Behind the motor of a robot joint, something has to close the housing, hold the rotor's rear bearing and carry the brake and the drive board. From the housing's end face, which has a 132 mm bore, a 146 mm outside and four M4 threads on a 139 mm circle, the bearing (65 mm outside, 7 mm wide) begins 2 mm inside, followed by a shim of about 1 mm, and the brake seats 8 mm behind with three M4 screws on an 82 mm circle; the board's three M3 posts stand on a 103 mm circle, and the motor's lead needs an 8 mm hole 51 mm from the axis. A metal bridge with two M3 screws, 78 mm apart on a line 40 mm off the axis, brings 14 W of heat, the shaft pushes back with up to 0.5 kN, the 50 mm shaft passes through, and 400 pieces are needed a year. Seen from the brake, with the bridge's line level and above the axis, and counted counterclockwise from the right, the first housing thread lies at 15°, the first brake screw at 0°, the first post at 30° and the lead at 90°; the others of each circle follow evenly.

Heat and concentricity decide this one. Aluminium 6061-T6 takes the board's 14 W on to the housing, and turning bearing seat and spigot about one axis keeps the rotor central in its motor.

The flange is 8 mm thick, with a 2 mm spigot of 131.95 mm that enters the housing. The 65 mm bore is 8 mm deep: 7 for the bearing and 1 for the shim that sets the rotor's end play. A 2 mm lip with a 60 mm hole stops them. The shaft's push shears it by 500 / (π x 65 x 2) = 1.2 MPa.

Threads for brake and posts go right through, since the plate is thin. The two for the heat bridge are blind, drilled 7.5 mm deep. The brake's 9 N m puts only 9 / (3 x 0.041) = 73 N on each of its screws.

CAD program (build123d, mm):

```python
"""Rear flange 45."""

import math
from types import SimpleNamespace
from build123d import *

PILOT_PLAY = 0.05
LEAD_IN = 0.5
LARGE = SimpleNamespace(name="large", journal=50, race_d=65, race_w=7, seal_d=58, shaft_bore=42, cam_seat=48, shoulder=54, rotor_seat=58, collar=62,
                        hub_seat=48, disc_seat=46, tube_d=40, tube_press=0.08, hub_press=0.06, tube_bore=36, brake_d=92, brake_w=18, brake_pcd=82, m=4, brake_screw=20, disc_d=62,
                        board_d=112, board_hole=44, post_pcd=103, lead_r=51, lead_d=6, motor_plug=51, power_r=42, plug_r=42, bus_y=15, brake_nm=9, race="61810")
GEAR_WALL = 13
REAR_FLANGE = 8
REAR_SPIGOT = 2
SHIM_ROOM = 1
READER = 3
DISC = 4
AIR_GAP = 0.5
STAGE_Y = 40  # the row of transistors on the large drive board
BRIDGE_L = 90
BRIDGE_W = 12
BRIDGE_GRIP = 25
BRIDGE_M = 3
BRIDGE_SCREW = 30


def joint_size(winding_d=None, **sizes):
    """A joint's sizes, with the depth of each station behind its output face. A stator with a narrower front winding (winding_d) is seated by its stack."""
    s = SimpleNamespace(winding_d=winding_d, **sizes)
    s.bearing_end = s.sensor_t + s.bearing_w
    s.gear_end = s.gear_start + s.cup_l
    s.wall_end = s.gear_end + GEAR_WALL
    s.stator_start = s.wall_end + 1
    s.rotor_start = s.stator_start + (s.stator_l - s.stack) / 2
    s.stator_seat = s.rotor_start if winding_d else s.stator_start
    s.housing_end = s.stator_start + s.stator_l + REAR_SPIGOT + 1
    s.brake_start = s.housing_end + REAR_FLANGE
    s.brake_end = s.brake_start + s.frame.brake_w
    s.disc_start = s.brake_end + READER + AIR_GAP
    s.ring_start = s.disc_start + DISC + 2
    s.board = s.ring_start + DISC + AIR_GAP + READER
    return s


S45 = joint_size(name="45", frame=LARGE, ratio=160, sensor_d=151, sensor_t=14, hub_d=80, window_r=49, window_w=14, beam=12, dowel=6, link_bore=108,
                 out_pcd=136, out_m=8, out_n=12, out_l=45, bearing_bore=120, split=152, bearing_d=198, bearing_w=26,
                 case_pcd=182, case_m=8, case_n=12, case_l=55, gear_start=18, cup_d=116, cup_l=53, boss_t=10, flex_pcd=60, flex_m=10, flex_n=8, flex_l=25,
                 spline_d=155, spline_w=19, spline_pcd=140, spline_m=8, spline_n=8, spline_l=30, rim_d=204, rim_end=54, body_d=167, body_end=93,
                 motor_d=146, stator_d=132, winding_d=124, stator_l=39, stack=25, rotor_d=98)
PITCH = {2.5: 0.45, 3: 0.5, 4: 0.7, 5: 0.8, 6: 1, 8: 1.25, 10: 1.5, 12: 1.75, 16: 2}
CLEARANCE = {2.5: 2.9, 3: 3.4, 4: 4.5, 5: 5.5, 6: 6.6, 8: 9, 10: 11, 12: 13.5, 16: 17}
FLIP = Rot(180, 0, 0)


def up(z):
    return Pos(0, 0, z)


def bolt_circle(at, pcd, count, start=None, flip=False):
    """Places on a circle, half a pitch off the x axis unless a start is given. z points out of the work."""
    start = 180 / count if start is None else start
    return [at * Rot(0, 0, start + k * 360 / count) * Pos(pcd / 2, 0, 0) * (FLIP if flip else Pos()) for k in range(count)]


def grid(pitch, count, at=Pos()):
    return [at * Pos((i - (count[0] - 1) / 2) * pitch[0], (j - (count[1] - 1) / 2) * pitch[1]) for i in range(count[0]) for j in range(count[1])]


def half_section(start, outside, inside=(), lead_in=LEAD_IN):
    """The half section of a turned piece from z = start: (diameter, to z) of each step outside and inside, with a lead-in on each edge."""
    def stairs(steps):
        return [(d / 2, z) for (d, end), begin in zip(steps, [start, *(s[1] for s in steps)]) for z in (begin, end)]
    corners = [Vector(p) for p in stairs(outside) + stairs(inside or [(0, outside[-1][1])])[::-1]]
    points = []
    for a, b, c in zip(corners[-1:] + corners, corners, corners[1:] + corners[:1]):
        size = min(lead_in, round(0.4 * min((b - a).length, (c - b).length), 1))
        edge = b.X > 0 and size >= 0.2 and (b - a).cross(c - b).Z > 0
        points += [b + (a - b).normalized() * size, b + (c - b).normalized() * size] if edge else [b]
    with BuildSketch(Plane.XZ) as section:
        Polygon(*points, align=None)
    return section.sketch


def drill(places, d, depth):
    with Locations(*places):
        Cylinder(d / 2, depth, align=(Align.CENTER, Align.CENTER, Align.MAX), mode=Mode.SUBTRACT)


def tapped_depth(m, engaged):
    return math.ceil(engaged + 2 * PITCH[m])


def tap(places, m, engaged):
    """Blind threads: tapped two pitches past the screw's tip, and drilled three more."""
    depth = tapped_depth(m, engaged)
    drill(places, m, depth)
    drill(places, m - PITCH[m], depth + 3 * PITCH[m])


def rear_holes(s, at, z):
    return bolt_circle(at * up(z), (s.motor_d + s.stator_d) / 2, 4, 15)


def brake_holes(f, at, z):
    return bolt_circle(at * up(z), f.brake_pcd, 3, 0)


def post_holes(f, at, z):
    return bolt_circle(at * up(z), f.post_pcd, 3, 30)


def bridge_holes(at, z):
    return grid((BRIDGE_L - BRIDGE_W, 0), (2, 1), at * up(z))


s = S45

f = s.frame
with BuildPart() as flange:
    revolve(half_section(-REAR_SPIGOT, [(s.stator_d - PILOT_PLAY, 0), (s.motor_d, REAR_FLANGE)],
                         [(f.race_d, f.race_w + SHIM_ROOM - REAR_SPIGOT), (f.race_d - 5, REAR_FLANGE)]), Axis.Z)
    through = REAR_FLANGE + REAR_SPIGOT
    drill(rear_holes(s, Pos(), REAR_FLANGE), CLEARANCE[f.m], through)
    drill(brake_holes(f, Pos(), REAR_FLANGE), f.m, through)
    drill(post_holes(f, Pos(), REAR_FLANGE), 3, through)
    drill([Pos(0, f.lead_r, REAR_FLANGE)], f.lead_d + 2, through)  # the motor's lead
    if f is LARGE:
        tap(bridge_holes(Pos(0, STAGE_Y), REAR_FLANGE), BRIDGE_M, BRIDGE_SCREW - BRIDGE_GRIP)

result = flange.part
```
